Under the rear of a delivery robot, two copper pads meet the spring contacts of a charging dock. Design what holds them. It bolts to the inner face of an upright steel plate with four M5 screws, 60 mm above the floor at 18 and 54 mm either side of the centreline.

The pads are 44 mm square and 5 mm thick, and their upper faces lie 29 mm above the floor. Their centres are 36 mm either side of the centreline and 40 mm inboard of the plate. Each has two M5 screws, 11 mm to either side of its centre and 10 mm nearer the plate. An M5 terminal screw sits 10 mm farther from the plate, inside a metal sleeve of 10 mm diameter that carries the current up to the cable lug.

The pads carry 29 V and 17 A and must stay insulated from each other and from the chassis. Each dock contact pushes up with 50 N. Volume is 300 a year.

The holder has to insulate, stay stiff when warm and reach 62 mm out from a plate to cover the pads. I mould it in PA6-GF30 as an angle: a 3.5 mm floor over the pads and an upright back, tied by three gussets. The middle gusset also stands between the two poles.

Two contacts give 100 N at 40 mm, or 4 N m. At the back, three gussets some 36 mm high, which thin from 2.8 to 2 mm at the top, see at most 4,000 / 1,296 = 3 MPa. The screw line is 9 mm below the top edge, so the four screws share 4,000 / 9 = 444 N.

The terminal holes are 11 mm, which lets the sleeve pass and keeps plastic out of the current's clamp. For moulding, the bays have 0.6° of draft and 1.8 mm inside radii. The outer heel is 5.3 mm, one wall more than the inside, so the corner does not thicken. A slide forms the back face and its screw holes.

The model, in CadQuery:

```python
"""Charging block. x: along the plate from the centreline, y: inboard from the plate's inner face, z: up from the pads' upper faces, 29 mm above the floor."""

import math
import cadquery as cq

CHIN_LOW = 26
CHARGER, CHARGER_SCREWS = (136, 66, 3.5), [(x, 60) for x in (-54, -18, 18, 54)]
CHARGER_GUSSET, CHARGER_FILLET = 2.8, 1.8  # inside corners have half a wall's radius
CHARGER_HEEL = CHARGER_FILLET + CHARGER[2]
PAD_X = 36
PAD_Y = 40
PAD_SCREWS = [(-11, -10), (11, -10)]
PAD_STUD = (0, 10)
PAD_SLEEVE = (10, 6)  # diameter, length: it carries the current from pad to lug
CLEAR_M5 = 5.5
BOTH = (1, -1)


def holes(plane, points, d):
    """Cutters for round holes square to the plane, right through."""
    return cq.Workplane(plane).pushPoints(points).circle(d / 2).extrude(200, both=True)


w, l, wall = CHARGER
rise, draft = CHARGER_SCREWS[0][1] - (CHIN_LOW + 3), 0.6
slope = math.tan(math.radians(draft))
root = wall + (rise - wall - 4.6) * slope  # one wall thick under the nuts
top, bay = rise + 9, (w - 3 * CHARGER_GUSSET) / 2

block = cq.Sketch().rect(w, 2 * l).vertices().fillet(1.2)
sag = CHARGER_HEEL * (1 - math.sqrt(0.5))
side_profile = (
    cq.Workplane("YZ")
    .moveTo(CHARGER_HEEL, 0)
    .lineTo(l + 1, 0)
    .lineTo(l + 1, wall + 2)
    .lineTo(2 * wall, top)
    .lineTo(0, top)
    .lineTo(0, CHARGER_HEEL)
    .threePointArc((sag, sag), (CHARGER_HEEL, 0))
    .close()
    .extrude(w, both=True)
)
charger = cq.Workplane("XY").placeSketch(block).extrude(top, taper=draft).intersect(side_profile)

# between three gussets; the middle one parts the two poles
pocket = (
    cq.Workplane("XY", origin=((bay + CHARGER_GUSSET) / 2, root + l / 2, wall))
    .rect(bay, l)
    .workplane(offset=top)
    .rect(bay + 2 * top * slope, l + 2 * top * slope)
    .loft(ruled=True)
    .edges()
    .fillet(CHARGER_FILLET)
)
charger = charger.cut(pocket).cut(pocket.mirror("YZ"))

charger = charger.cut(holes("XZ", [(x, rise) for x, _ in CHARGER_SCREWS], CLEAR_M5))
for points, d in ((PAD_SCREWS, CLEAR_M5), ([PAD_STUD], PAD_SLEEVE[0] + 1)):
    charger = charger.cut(holes("XY", [(side * PAD_X + x, PAD_Y + y) for side in BOTH for x, y in points], d))

result = charger
```
